Two million of these are needed a year, one for each 24 V DC relay. The part carries the magnet's winding and, above it, a holder for an indicator lamp.

Datum: the yoke's inner face and the core's axis, which runs front to back.

- Core: 4 mm across, with an 8 mm head whose rear face is 14.1 mm in front of the datum.
- Winding: 6,150 turns of 0.085 mm wire, at most 16 mm across. Machine winding fills 56% of the space with copper. Both ends leave downward and must be secured until soldered.
- Yoke: its back is 13 mm wide and 1.5 mm thick. Its top plate is 8.9 mm above the axis. Its foot, 7.4 mm wide, is 10.5 mm below.
- Lamp holder: 0.9 mm thick, with 1.1 mm holes at ±7.5 mm, 0.3 mm behind the datum. Its underside is 10.6 mm above the axis.
- Room: ±8.5 mm sideways and 1.5 mm behind the datum.
- The coil reaches an estimated 105 °C. Flame class V-0.

Winding space decides this shape. The copper's section is 6,150 × 0.00567 = 34.9 mm², so at 56% fill it needs 62.3 mm². A 5.8 mm tube and two 0.9 mm cheeks leave 5.1 × 12.3 = 62.7 mm², with almost nothing to spare. The tube's wall is therefore only 0.7 to 0.8 mm round the tapered bore.

Glass-filled PBT, V-0 grade, stays stiff at 105 °C and fills such thin walls by injection moulding. The cheeks taper by 0.5° up and down from the core's plane, where the mould parts.

The cheeks are 16.6 mm wide, 0.3 mm beyond the coil on each side. The front one has its corners cut off but still covers the winding.

A groove 0.15 mm deep in the rear cheek leads the wire's start out under the later layers. Two posts below that cheek, beside the yoke's foot, take the tied ends.

Two rails straddle the yoke with 0.2 mm of play a side, which stops the bobbin from turning. Their upper ends carry 1 mm pegs, staked over the lamp holder.

CAD program (CadQuery, mm):

```python
"""Bobbin. The origin is the brief's datum, with +Y to the rear and +Z down; two rails straddle the yoke and carry the LED holder."""

import math

import cadquery as cq

WALL = 1
DRAFT = 0.5
SIDES = (-1, 1)
YOKE_Y = 10.7
HINGE_Y = -4.1
RESIDUAL = 0.1
AXIS_Z = 24.4
CORE_D = 4
POLE_H = 0.6
CHEEK = 16.6
CHEEK_T = 0.9
TUBE_D = 5.8
TIE_X, TIE_H = 4.8, 1.6
BOBBIN_L = YOKE_Y - HINGE_Y - RESIDUAL - POLE_H
RAIL_X, RAIL_W, RAIL_END, RAIL_Y, RAIL_PEG = 7.5, 1.6, 12, 11, 1
HOLDER_Z = (12.9, 13.8)


def about(middle, size):
    return middle - size / 2, middle + size / 2


def slab(xs, ys, end):
    """A rectangle at z = 0 that narrows by the draft up or down to the end height."""
    width, depth, height = xs[1] - xs[0], ys[1] - ys[0], abs(end)
    inset = height * math.tan(math.radians(DRAFT))
    plane = cq.Plane((sum(xs) / 2, sum(ys) / 2, 0), (1, 0, 0), (0, -end, 0))
    return cq.Workplane(plane).wedge(
        width, height, depth, inset, inset, width - inset, depth - inset, centered=(True, False, True)
    )


rails = [(s * RAIL_X, RAIL_Y - YOKE_Y) for s in SIDES]
top, seat = [z - AXIS_Z for z in HOLDER_Z]

front = (-BOBBIN_L, CHEEK_T - BOBBIN_L)
bobbin = (
    slab(about(0, CHEEK), front, -CHEEK / 2)
    .union(slab(about(0, CHEEK), front, CHEEK / 2))
    .edges("|Y and (>Z or <Z)")
    .chamfer(4.5)
)
for end in (-CHEEK / 2, CHEEK / 2):
    bobbin = bobbin.union(slab(about(0, CHEEK), (-CHEEK_T, 0), end))
for s in SIDES:
    for end in (seat, CHEEK / 2):
        bobbin = bobbin.union(slab(about(s * RAIL_X, RAIL_W), (-CHEEK_T, RAIL_END - YOKE_Y), end))

# leads the wire's start out under the layers
lead = cq.Workplane("XY", origin=(-TUBE_D / 2, -CHEEK_T, 0)).box(
    WALL, 0.15, CHEEK / 2, centered=(True, False, False)
)
bobbin = bobbin.cut(lead)

# posts on which the winder ties off both ends
posts = (
    cq.Workplane("XY", origin=(0, -CHEEK_T / 2, CHEEK / 2))
    .pushPoints([(s * TIE_X, 0) for s in SIDES])
    .rect(1.2, CHEEK_T - 0.15)
    .extrude(TIE_H)
    .edges("|Z")
    .fillet(0.2)
)
bobbin = bobbin.union(posts)

tube = cq.Workplane("XZ", origin=(0, -CHEEK_T / 2, 0)).circle(TUBE_D / 2).extrude(BOBBIN_L - CHEEK_T)
bore_r = CORE_D / 2 + 0.2
bore = cq.Solid.makeCone(
    bore_r,
    bore_r - BOBBIN_L * math.tan(math.radians(DRAFT)),
    BOBBIN_L,
    cq.Vector(0, -BOBBIN_L, 0),
    cq.Vector(0, 1, 0),
)
bobbin = bobbin.union(tube).cut(cq.Workplane(obj=bore))

pegs = cq.Workplane("XY", origin=(0, 0, seat)).pushPoints(rails).circle(RAIL_PEG / 2).extrude(top - seat)
heads = cq.Workplane("XY", origin=(0, 0, top)).pushPoints(rails).circle(1.4 / 2).extrude(-0.4)
bobbin = bobbin.union(pegs).union(heads)

result = bobbin
```
